A robot arm's two side plates swing together on this shaft, which must also bear a crank that turns freely on it. From the arm's middle plane, the plates lie at 67 to 86 mm on both sides, bored 25 mm with 8 mm keyways; the turret's bearings, also of 25 mm bore, lie at 88 to 100 mm. On the right an encoder's 16 mm ring sits at 104 to 111 mm. The crank's 25 mm bushes are centred 34.5 mm either side of the middle and press with up to 10 kN each, which the plates return. One plate is driven, and up to 200 N m passes to the other. Make 60 a year.

The crank's load bends the shaft between the plates. Each bush stands 42 mm inside its plate's middle, so the moment is 10 kN x 42 mm = 420 N m, and 420,000 / 1,534 = 274 MPa at 25 mm diameter. The 200 N m of torque adds 65 MPa of shear, for about 300 MPa together. Mild steel would yield near that; tempered 42CrMo4 has about twice the strength.

I keep 25 mm from end to end of the bearings, with no shoulders or grooves in the bent length. Plates, spacers and crank then thread on from the ends and locate one another. Only the encoder's end steps down, to 15.98 mm.

The two key seats are 18 mm long and 4 mm deep, centred in the plates at 76.5 mm, where the bending has mostly died away. The shaft is turned in one chucking, so bearing seats and encoder journal run true.

The part in build123d (millimetres):

```python
"""Shoulder shaft."""

import math
from build123d import *

B6005 = (25, 47, 12)
LEAD = 0.5  # lead-in chamfer of seats and shaft ends
BOND = 0.02  # play of a seat with retaining compound
SHAFT_D = B6005[0]
SHORT_KEY = (SHAFT_D, 8, 18, 4)
CHEEK_X = 88
CHEEK_T = 16
ENCODER_T = 7
ENCODER_BORE = 16
LOWER_X, LOWER_T, LOWER_HUB = 86, 14, 5


def polar(r, angle, about=(0, 0)):
    return about[0] + r * math.cos(math.radians(angle)), about[1] + r * math.sin(math.radians(angle))


def outline(corners, plane=Plane.XY):
    """A face through corners (x, y) or (x, y, radius)."""
    marks = []
    for before, corner, after in zip(corners[-1:] + corners[:-1], corners, corners[1:] + corners[:1]):
        p, r = Vector(corner[:2]), corner[2] if len(corner) > 2 else 0
        a, b = (Vector(before[:2]) - p).normalized(), (Vector(after[:2]) - p).normalized()
        half = math.radians(a.get_angle(b)) / 2
        marks.append((p + a * (r / math.tan(half)), p + (a + b).normalized() * (r / math.sin(half) - r), p + b * (r / math.tan(half))) if r else (p,))
    return joined(marks, plane)


def wrap(circles, plane=Plane.XY):
    """A face like a string drawn anticlockwise round circles (x, y, radius); a negative radius is a hollow."""
    normals = [math.atan2(b[1] - a[1], b[0] - a[0]) - math.acos((a[2] - b[2]) / math.dist(a[:2], b[:2])) for a, b in zip(circles, circles[1:] + circles[:1])]
    marks = []
    for (x, y, r), come, go in zip(circles, normals[-1:] + normals[:-1], normals):
        sweep = (go - come) % math.tau if r > 0 else -((come - go) % math.tau)
        marks.append([Vector(polar(r, math.degrees(come + sweep * f), (x, y))) for f in ((0, 0.5, 1) if r else (0,))])
    return joined(marks, plane)


def joined(marks, plane):
    edges = []
    for mark, following in zip(marks, marks[1:] + marks[:1]):
        if len(mark) == 3:
            edges.append(Edge.make_three_point_arc(*mark))
        if (following[0] - mark[-1]).length > 1e-6:
            edges.append(Edge.make_line(mark[-1], following[0]))
    face = Face(Wire(edges))
    return plane * (face if face.normal_at().Z > 0 else -face)


def slot(a, b, width, plane=Plane.XY):
    return wrap([(*a, width / 2), (*b, width / 2)], plane)


def half_section(steps, lead=LEAD):
    """The section of a turned piece through (diameter, z), drawn anticlockwise; its outside corners are chamfered."""
    points, corners = [Vector(d / 2, z) for d, z in steps], []
    for before, p, after in zip(points[-1:] + points[:-1], points, points[1:] + points[:1]):
        a, b = before - p, after - p
        sharp = lead and p.X and b.cross(a).Z > 0 and abs(a.dot(b)) < 1e-6 and min(a.length, b.length) > 2.5 * lead
        corners += [p + a.normalized() * lead, p + b.normalized() * lead] if sharp else [p]
    return outline([(c.X, c.Y) for c in corners], Plane.XZ)


def turn(steps, lead=LEAD):
    revolve(half_section(steps, lead), Axis.Z)


def cut(face, amount):
    extrude(face, amount, mode=Mode.SUBTRACT)


def key_seat(d, width, long, deep, z):
    """In a shaft along z, on its +x side (DIN 6885)."""
    cut(slot((0, z - (long - width) / 2), (0, z + (long - width) / 2), width, Plane.YZ.offset(d / 2 - deep)), d)


LOWER_KEY_X = LOWER_X - (LOWER_T + LOWER_HUB) / 2
SHOULDER_END = CHEEK_X + B6005[2]

with BuildPart() as shaft:
    turn([(0, -SHOULDER_END), (SHAFT_D, -SHOULDER_END), (SHAFT_D, SHOULDER_END), (ENCODER_BORE - BOND, SHOULDER_END), (ENCODER_BORE - BOND, CHEEK_X + CHEEK_T + ENCODER_T), (0, CHEEK_X + CHEEK_T + ENCODER_T)])
    for s in (-1, 1):
        key_seat(*SHORT_KEY, s * LOWER_KEY_X)

result = shaft.part
```
